- 10,000 a year, for the ends of the locking levers on a hose coupler.
- A gloved user hooks a finger in and pulls the lever open, with up to 250 N.
- It hangs in a 7 mm hole through a boss 8 mm thick. The hole is closed all round, and the lever is already on the coupler when this part is fitted, by hand.
- With the lever shut, the pipe's surface is 28 mm inward of the hole. Hose clamps begin 49 mm beyond the hole's centre.
- A loose wire clip also hangs on it when not in use. The clip's narrow places are 1.6 and 0.6 mm wide and must not slip off over it.
- Mud, rain, sewage and diesel.

Fitting by hand through a closed hole suggests a key ring: a coil with open ends that is wound in. It needs no welding or tool.

The wire is 2 mm spring steel, thicker than the clip's 1.6 mm gap, so the clip stays on. The coil has 2 2/3 turns at 2.3 mm pitch. Where three wires lie side by side they take 6.6 mm, which just fits the 7 mm hole.

A mean radius of 18.5 mm leaves 35 mm inside for a gloved finger. Hanging, the ring reaches about 40 mm past the hole's centre, short of the clamps.

At 250 N, two full turns each carry 0.318 x 250 x 18.5 / 2 = 735 N·mm, or about 940 MPa. Spring wire of this size breaks at around 1,700 MPa; soft wire would open up. After coiling it is zinc plated, baked and yellow passivated.

CAD program (CadQuery, mm):

```python
"""Pull ring. Wound about z, from the wire's lower end on +x."""

import math

import cadquery as cq

WIRE_D = 2
RING_R, RING_PITCH, RING_WIND = 18.5, 2.3, 960

coil = cq.Wire.makeHelix(RING_PITCH, RING_PITCH * RING_WIND / 360, RING_R)
wire_end = cq.Plane(
    origin=(RING_R, 0, 0),
    xDir=(1, 0, 0),
    normal=(0, 2 * math.pi * RING_R, RING_PITCH),
)
ring = cq.Workplane(wire_end).circle(WIRE_D / 2).sweep(coil, isFrenet=True)

result = ring
```
